- Outer half of a toy robot's left forearm. The inner half is fixed to the body.
- Datum: the elbow's centre, on the seam between the halves; distances are outward, forward and up.
- The inner half's edge is a 27 mm radius round the elbow, then a box that ends 205 mm forward, up to 31 mm above and 56 mm below.
- It has three sleeves with 4.6 mm holes and 7.8 mm centring rims. Their seats lie 6 mm outside the seam, at forward/up 78/2, 145/4 and 145/-36, and the rims reach 7.5 mm. 4.2 x 16 tapping screws come through them and reach 13.5 mm past the seats.
- The fist has a tongue 18 mm wide, centred on the seam, from 8 to 30 mm below the elbow's centre. Two flanges on it leave a slot from 202.2 to 205.2 mm forward.
- The shoulder wheel overhead, 92 mm in radius, leaves 33 mm above the elbow's centre. From 91 mm forward a bumper leaves 50 mm.
- Load: 100 N down at 10/185/26, when the toy is dragged by its arm.
- 20,000 a year.

Dragging the toy by its arm decides this shell. The 100 N acts 62 mm ahead of the middle of the three fixings, and the worst of them takes about 80 N. Posts standing alone on a 2.2 mm wall would bend, so a bulkhead crosses the shell at 78 mm and another at 145 mm and carries the posts. The bulkheads also keep the box from folding.

PP suits a part that gets yanked and dropped. The half draws straight outward, with 1° of draft on the walls and 0.6° on the posts and bulkheads. The edges of the disc, the panel and the recess have none, but are 2 mm high at most. The posts are 7.5 mm thick, and their tips sit in the sleeves' rims, which take the shear off the screws.

At the wrist the end wall has half of an opening for the fist's tongue, 9.2 mm from the seam. The wall is 2.2 mm thick and sits between the two flanges, so closing the halves traps the fist without a screw.

Outside, a chamfered box, a disc at the elbow and a raised panel make it read as armour.

CAD program (FreeCAD, mm):

```python
"""Outer half of the left forearm. The origin is the elbow's centre on the seam; X points outward, -Y forward and Z up."""

import math
from itertools import combinations
import FreeCAD as App
import Part
from FreeCAD import Vector

LEFT = Vector(1, 0, 0)
WALL = 2.2  # armour shells
DRAFT = 1  # degrees on walls
CORE_DRAFT = 0.6  # degrees on bosses and ribs
BIG = (4.2, 16, 8, 3.5, 3.3, 4.6, 2.5)
ARM_REACH = 66
ELBOW_R, ELBOW_W = 27, 24
ARM_BLOCKS = [
    [(20, -32, 26), (37, -32, 9), (37, -32, -20), (26, -32, -30), (20, -192, 26), (37, -192, 9), (37, -192, -30), (26, -192, -38)],
    [(39, -122, -14), (39, -170, -14), (39, -108, -40), (39, -166, -44), (24, -116, -55), (24, -166, -56)],
    [(16, -180, 19), (30, -180, 5), (30, -180, -38), (20, -180, -48), (14, -205, 17), (28, -205, 4), (28, -205, -36), (18, -205, -46), (30, -150, -38), (20, -150, -48)],
    [(22, -10, 18), (22, -10, -18), (22, -45, 18), (22, -45, -18)],
    [(14, -36, 31), (14, -88, 31), (19, -34, 24), (19, -98, 24), (19, -34, 15), (19, -98, 15)],  # the cover on top
]
ARM_PANEL, ARM_SLOT = [(-60, -3), (-128, -3), (-140, -16), (-60, -16)], [(-68, -6), (-112, -6), (-112, -13), (-68, -13)]
ARM_BULKHEADS = (-78, -145)  # they carry the screws' bosses
ARM_JOINTS = [(ARM_BULKHEADS[0], 2), (ARM_BULKHEADS[1], 4), (ARM_BULKHEADS[1], -36)]
WRIST = (9, -8, -30)  # half width, top and underside of the tongue in the forearm


def bounds(points):
    """The planes (normal, distance) that bound the points."""
    found = {}
    for a, b, c in combinations(points, 3):
        normal = (b - a).cross(c - a)
        if normal.dot(normal) < 1e-6:
            continue
        normal.normalize()
        level, way = normal.dot(a), 0
        for p in points:
            off = normal.dot(p) - level
            if off * way > 1e-5:
                break
            if not way and abs(off) > 1e-5:
                way = -math.copysign(1, off)
        else:
            normal = normal * way
            found[tuple(round(v, 4) for v in normal)] = (normal, level * way)
    return list(found.values())


def bounded(planes):
    """The convex solid behind all the planes."""
    faces = []
    for normal, level in planes:
        u = normal.cross(Vector(0.3, 0.5, 0.8))
        u.normalize()
        v = normal.cross(u)
        rim = [normal * level + u * (4000 * i) + v * (4000 * j) for i, j in ((1, 0), (0, 1), (-1, 0), (0, -1))]
        for other, limit in planes:
            off, kept = [other.dot(p) - limit for p in rim], []
            for p, q, a, b in zip(rim, rim[1:] + rim[:1], off, off[1:] + off[:1]):
                if a <= 1e-8:
                    kept.append(p)
                if min(a, b) < -1e-8 and max(a, b) > 1e-8:
                    kept.append(p + (q - p) * (a / (a - b)))
            rim = kept
        rim = [p for p, q in zip(rim, rim[1:] + rim[:1]) if (q - p).Length > 1e-5]
        if len(rim) > 2:
            faces.append(Part.Face(Part.makePolygon(rim + rim[:1])))
    return Part.Solid(Part.Shell(faces))


def block(corners, wall=0.0, past=0.0):
    """A facetted block of armour through the corners, drawn down to the seam with draft.
    With a wall it is the room inside; it runs past the seam by the given length."""
    feet = [Vector(0, y, z) for x, y, z in corners]
    points = sorted({(0, y, z) for x, y, z in corners} | set(corners))
    planes, lean = [(LEFT * -1, past)], math.radians(DRAFT)
    for normal, level in bounds([Vector(*p) for p in points]):
        if normal.x < -0.9999:
            continue
        if normal.x < math.sin(lean):
            foot = max(feet, key=normal.dot)
            flat = Vector(0, normal.y, normal.z)
            flat.normalize()
            normal = LEFT * math.sin(lean) + flat * math.cos(lean)
            level = normal.dot(foot)
        planes.append((normal, level - wall))
    return bounded(planes)


def prism(outline, start, end):
    """An outline drawn along x (its points are y, z)."""
    points = [Vector(start, y, z) for y, z in outline]
    return Part.Face(Part.makePolygon(points + points[:1])).extrude(Vector(end - start, 0, 0))


def oblong(u0, u1, v0, v1):
    return [(u0, v0), (u1, v0), (u1, v1), (u0, v1)]


def sunk(skin, pull, depth, outline):
    """What shallow panels and grooves take out of a skin."""
    return outline.cut(skin.translated(pull * -depth))


def rod(at, way, d, start, end, draft=0.0):
    """A round pin along way from start to end, d across at its start and growing with the draft."""
    base, length = at + way * start, end - start
    if not draft:
        return Part.makeCylinder(d / 2, length, base, way)
    return Part.makeCone(d / 2, d / 2 + length * math.tan(math.radians(draft)), length, base, way)


def rib(a, b, way, height, thick):
    """A drafted rib whose tip runs from a to b and whose root lies height further along way."""
    run = b - a
    run.normalize()
    side, grow = run.cross(way), height * math.tan(math.radians(CORE_DRAFT))
    points = [
        p + way * h + side * (j * (thick / 2 + g)) + run * (i * g)
        for h, g in ((0, 0), (height, grow))
        for p, i, j in ((a, -1, -1), (b, 1, -1), (b, 1, 1), (a, -1, 1))
    ]
    return bounded(bounds(points))


def pilot(at, way, screw, depth):
    """The tapered hole in which a screw cuts its thread."""
    return rod(at, way, screw[4] + 0.1, -1, depth, -CORE_DRAFT)


def boss(at, way, screw=BIG, length=60):
    """The boss that a screw driven along way goes into; its tip lies at the joint."""
    return rod(at, way, max(screw[4] + screw[0], 5), 0, length, CORE_DRAFT).cut(pilot(at, way, screw, length + 1))


def within(solids, body):
    return [s for solid in solids for s in solid.common(body).Solids]


def arm_body(wall=0.0):
    """The half of the left forearm on the outer side of its seam."""
    past = 1.0 if wall else 0.0
    elbow = rod(Vector(0, 0, 0), LEFT * -1, 2 * (ELBOW_R - wall - 0.5), wall - ELBOW_W, past, DRAFT)
    return elbow.fuse([block(corners, wall, past) for corners in ARM_BLOCKS]).removeSplitter()


def wrist_notch():
    half, top, under = WRIST
    return block([(half + 0.2, y, z) for y in (-208, -201) for z in (top + 0.4, under - 0.4)], past=1)


def arm_joints():
    return [Vector(6, y, z) for y, z in ARM_JOINTS]


def arm_bulkheads(x, way):
    bores = [rod(at, LEFT, 6, -80, 80) for at in arm_joints()]
    return [rib(Vector(x, y, -60), Vector(x, y, 34), way, ARM_REACH, 1.2).cut(bores) for y in ARM_BULKHEADS]


def arm_outer():
    skin = arm_body()
    hub = Vector(ELBOW_W, 0, 0)
    shell = skin.fuse([
        rod(hub, LEFT, 40, -0.5, 2).cut(rod(hub, LEFT, 33, -1, 3)),
        rod(hub, LEFT, 22, -0.5, 2),
        prism(ARM_PANEL, 36, 38.6).cut(prism(ARM_SLOT, 35, 40)),
    ])
    shell = shell.cut(sunk(skin, LEFT, 1.2, prism(oblong(-188, -174, -32, -10), 30, 40)))
    shell = shell.cut([arm_body(WALL), wrist_notch()])
    shell = shell.fuse(within([boss(at, LEFT) for at in arm_joints()] + arm_bulkheads(8, LEFT), arm_body(WALL / 2)))
    return shell.removeSplitter()


result = arm_outer()
Part.show(result)
```
